Three switch blades are moved together by one insulating rod. This part joins the rod to the middle blade and keeps live metal away from the steel links. Distances are from the blade's middle plane and the rod's axis.

- Rod: 10 mm, glass fibre, right through.
- Blade: 3 mm thick, its straight edge 16 mm from the axis.
- Two steel lugs lie on the blade's faces. Each has a 20 mm bore with a collar ending 5.5 mm from the middle plane. They close round the part during assembly.
- Steel links on the rod, 38.8 mm to each side. The part keeps them in place.
- It must not turn against the blade.
- 400 V between lugs and links; up to 1.2 kN from the rod.
- 4,000 a year.

BMC insulates, keeps its shape when warm and suits compression moulding, so one moulding is bearing, spacer and insulator together.

A 27 mm flange, 3 mm thick like the blade, is shut in between the lugs. A flat tongue on it reaches to 0.2 mm from the blade's edge and stops the spindle turning. Beside it, 19.8 mm seats fill the lug bores as far as the collars' ends.

Stems run out to 38.6 mm on each side, 0.2 mm short of the links. That leaves 33 mm between live collar and steel link. Crossed fins stiffen each stem and taper toward its end, so the tool opens freely.

The bore is 10.2 mm at the middle and widens by 0.4 mm a side toward the ends. This is the core's draft, and it also makes the rod bear under the lugs first, away from the thin stem ends. A rod bowed by the full 1.2 kN may still touch them, which has to be tested.

CAD program (build123d, mm):

```python
"""Middle spindle."""

from math import radians, tan
from build123d import *

PITCH = 85
BORE_DRAFT = 0.6
BLADE_T = 3
BLADE_W = 20
LUG_T = 1.5
LUG_BORE = 20
LUG_COLLAR = 2.5
FLANGE_D = 27
STEM_D = 14
FIN_W = 4
BAR_AT = Vector(26, 32)  # from the hinge, across and along the blade
BAR_D = 10
PLAY = 0.2
INNER_T = 3
LINK_T = 2
LINK_STACK = INNER_T + 2 * (PLAY + LINK_T)
SPINDLE_L = (PITCH - LINK_STACK) / 2 - PLAY


def lean(length):
    return length * tan(radians(BORE_DRAFT))


UP = (Align.CENTER, Align.CENTER, Align.MIN)
SEAT_R, SEAT_L = (LUG_BORE - PLAY) / 2, BLADE_T / 2 + LUG_T + LUG_COLLAR


def spindle_flange():
    """Between the lugs, its tongue stands on the blade's edge and keeps the spindle from turning."""
    with BuildSketch() as flange:
        Circle(FLANGE_D / 2)
        Rectangle(BAR_AT.X - BLADE_W / 2 - PLAY, LUG_BORE, align=(Align.MAX, Align.CENTER))
    return flange.sketch


def half_spindle():
    """Flange, seat for a lug, and a finned stem."""
    with BuildPart() as half:
        extrude(spindle_flange(), BLADE_T / 2)
        Cone(SEAT_R, SEAT_R - lean(SEAT_L), SEAT_L, align=UP)
        Cone(STEM_D / 2 + lean(SPINDLE_L), STEM_D / 2, SPINDLE_L, align=UP)
        for turn in (0, 90):
            with BuildSketch(Plane.XY.offset(SEAT_L)):
                Rectangle(2 * SEAT_R - 1, FIN_W + 1, rotation=turn)
            with BuildSketch(Plane.XY.offset(SPINDLE_L)):
                Rectangle(STEM_D + 0.5, FIN_W, rotation=turn)
            loft()
    return half.part


def spindle_core(floor):
    """The bore fits the rod under the lugs and widens outward, so that the rod bears there before it can touch the stem's ends."""
    depth, radius = SPINDLE_L - floor, (BAR_D + PLAY) / 2
    with BuildPart() as core:
        with Locations((0, 0, floor)):
            Cone(radius, radius + lean(depth), depth, align=UP)
    return core.part


with BuildPart() as spindle:
    add(half_spindle())
    add(spindle_core(0), mode=Mode.SUBTRACT)
    mirror(about=Plane.XY)

result = spindle.part
```
